Along each side of an inspection robot runs a long cover over lamp and sensor leads. One design serves both sides.

Datum: the body's flat side wall, at the cover's mid-height; x runs rearward from the robot's middle.

- Room: x -590 at the nose to 794 at the wall's end, with free air behind for the cover to grow into; 72 up to a step in the wall and 70 down to a welded roof; no more than 42 out from the wall, level with the nose.
- Fixing: four glued posts, 20 mm across, at x -500, -150, 200 and 520. They stand on the wall, and all but the one at -150 slide in it as the cover warms.
- Marker lamp at x 640, with an M12 stem and a 52 × 22 base.
- An obstacle radar, 40 × 64 × 14, sticks inside at x 60 and must see out through the cover.
- Sun, rain and water dripping from the roof gutters.
- 40 a year.

The radar has to look through it, which rules out metal. A 1.38 m shell at 40 a year suits vacuum forming: 3 mm ABS over one simple tool, then trimmed, drilled and painted. The paint must hold no metal flake, which would dim the radar's view.

It is a shallow tray, 136 high and 40 deep, which leaves 4 mm above and 2 mm below. All its sides have 3° of draft and its edges are rounded 7 mm, so the sheet stretches without tearing and releases. The face stays near 3 mm; the sides, drawn at 3 mm, thin to about 2, which will do, as the posts hold the face. The rim ends 0.5 mm off the wall, so only the posts touch.

Inside, 37 mm of depth takes the 14 mm sensor on a flat face with room for its lead. From x 590 the face slopes in by 9° toward the tail; the lamp's 12.5 mm hole is drilled square to that slope.

It is symmetric about its mid-height, so the same piece, turned upside down, fits the other side with its slope still toward the tail.

The part in OpenSCAD (millimetres):

```openscad
// Fairing.

$fn = 96;

TUB_Y = 400;
TAIL_X = 794;
SIDE_Y = 440;
NOSE_X = -590;
SKIN_T = 3;
FAIRING_END = 590;

FAIRING_D = SIDE_Y - TUB_Y;
FAIRING_H = 136;
FAIRING_TAPER = 9;
MARKER_X = 640;

RIM_Z = 0.5;  // z = 0 is the body's side wall; the rim is cut 0.5 off it
EDGE_R = 7;
DRAFT = 3;

// Centres of the edge blends lie on the walls moved in by EDGE_R.
wall_in = EDGE_R / cos(DRAFT);
core_top = FAIRING_D - EDGE_R;
taper_x = FAIRING_END + (EDGE_R - EDGE_R / cos(FAIRING_TAPER)) / tan(FAIRING_TAPER);
tail_z = (core_top - (TAIL_X - wall_in - taper_x) * tan(FAIRING_TAPER))
    / (1 - tan(DRAFT) * tan(FAIRING_TAPER));

function nose_x(z) = NOSE_X + 2 + wall_in + z * tan(DRAFT);
function tail_x(z) = TAIL_X - wall_in - z * tan(DRAFT);
function side_y(z) = FAIRING_H / 2 - wall_in - z * tan(DRAFT);

// The upper part of a ball, from where the drafted walls touch it to its top.
module dome(r) {
    angles = [DRAFT, for (i = [1:10]) i * 9];
    rotate_extrude($fn = 48)
        polygon([[0, 0], for (a = angles) [r * cos(a), r * sin(a)]]);
}

// A convex body with drafted walls, a tapered tail and blended edges, open to a flat at z = bottom.
module fairing_form(inset, bottom) {
    r = EDGE_R - inset;
    low = bottom - r * sin(DRAFT);
    corners = [  // side view, as [x, z]
        [nose_x(low), low],
        [tail_x(low), low],
        [tail_x(tail_z), tail_z],
        [taper_x, core_top],
        [nose_x(core_top), core_top],
    ];
    hull()
        for (p = corners, side = [-1, 1])
            translate([p[0], side * side_y(p[1]), p[1]])
                dome(r);
}

// A place on the tapered face whose z axis is the face's normal.
module marker_at() {
    translate([MARKER_X, 0, FAIRING_D - (MARKER_X - FAIRING_END) * tan(FAIRING_TAPER)])
        rotate([0, FAIRING_TAPER, 0])
            children();
}

difference() {
    fairing_form(0, RIM_Z);
    fairing_form(SKIN_T, RIM_Z - 1);
    marker_at()
        translate([0, 0, -5])
            cylinder(d = 12.5, h = 6);
}
```
